Each front wheel of a studio camera crane's dolly steers about a vertical 16 mm pin, and this part joins the wheel's axle to that pin. The pin runs in a fixed block, 50 mm square, whose bushes and shims make a stack 106 mm tall; about 0.2 mm of end play is wanted, and the shims are chosen at assembly to leave it. Measured from the block's centre, the axle's collar seats 50 mm outboard and 7.5 mm low, with a 20 mm spigot 8 mm long behind it, and the wheel's mid-plane is 98 mm outboard. A steering arm, 40 × 8 mm, joins low down, 30 mm ahead of the pin. When the dolly rocks on two wheels, one takes 1.1 kN. The wheels steer up to 47° indoors. We need 120 a year.

The pin should be held above and below the block, so the part is a fork: one strip of 8 mm S235, laser-cut and bent into a U. At 120 a year this needs no tool and no welded corners.

The arms are drawn 106.2 mm apart inside, which leaves the 0.2 mm of play. Bending varies this gap by about 0.5 mm, so each fork is measured, and thinner or thicker shims bring the play back to 0.2 mm. The web's inner face is 42 mm from the pin. The block's corners reach 35.4 mm, so it clears at every steering angle.

The strip is 60 mm wide and ends where the steering arm begins. At the 20 mm axle hole, 40 mm of width remains. If the whole wheel moment ran one way through it, 1.1 kN × 52 mm = 57 N m on 427 mm³ gives 134 MPa, under the steel's 235 MPa.

Bending would spoil the alignment of finished holes, so both 16 mm pin holes are reamed in line afterwards. The inside bend radius is 10 mm, and the free corners are rounded to 10 mm.

The model, in build123d:

```python
"""Knuckle. A clevis round the kingpin block; the stub axle stands in its web."""

from build123d import *

WHEEL_D = 305
AXLE_Z = WHEEL_D / 2
KINGPIN_Y = 477
AXLE_Y = 527
LEG_Z = 160
AXLE_D = 20
KNUCKLE_T, KNUCKLE_W, KNUCKLE_GAP, KNUCKLE_BEND = 8, 60, 106.2, 10
KNUCKLE_H = KNUCKLE_GAP + 2 * KNUCKLE_T
KINGPIN_D = 16
UP = (0, 0, 1)
FAR = (0, 1, 0)
TOP = (Align.CENTER, Align.CENTER, Align.MAX)
CUT = Mode.SUBTRACT


def holes(points, out, d, depth):
    """Plain holes, and threads that run through; out points from the face into the air."""
    with Locations(*[Plane(p, z_dir=out) for p in points]):
        Cylinder(d / 2, depth, align=TOP, mode=CUT)


web, half = AXLE_Y - KINGPIN_Y, KNUCKLE_H / 2
with BuildPart() as p:
    with BuildSketch(Plane.YZ):
        with BuildLine():
            FilletPolyline((-KNUCKLE_W / 2, half), (web, half), (web, -half), (-KNUCKLE_W / 2, -half), radius=KNUCKLE_BEND + KNUCKLE_T)
            offset(amount=KNUCKLE_T, side=Side.RIGHT)
        make_face()
    extrude(amount=KNUCKLE_W / 2, both=True)
    fillet(p.edges().filter_by(Axis.Z).group_by(Axis.Y)[0], 10)
    holes([(0, 0, half)], UP, KINGPIN_D, KNUCKLE_H)
    holes([(0, web, AXLE_Z - LEG_Z)], FAR, AXLE_D, KNUCKLE_T)

result = p.part
```
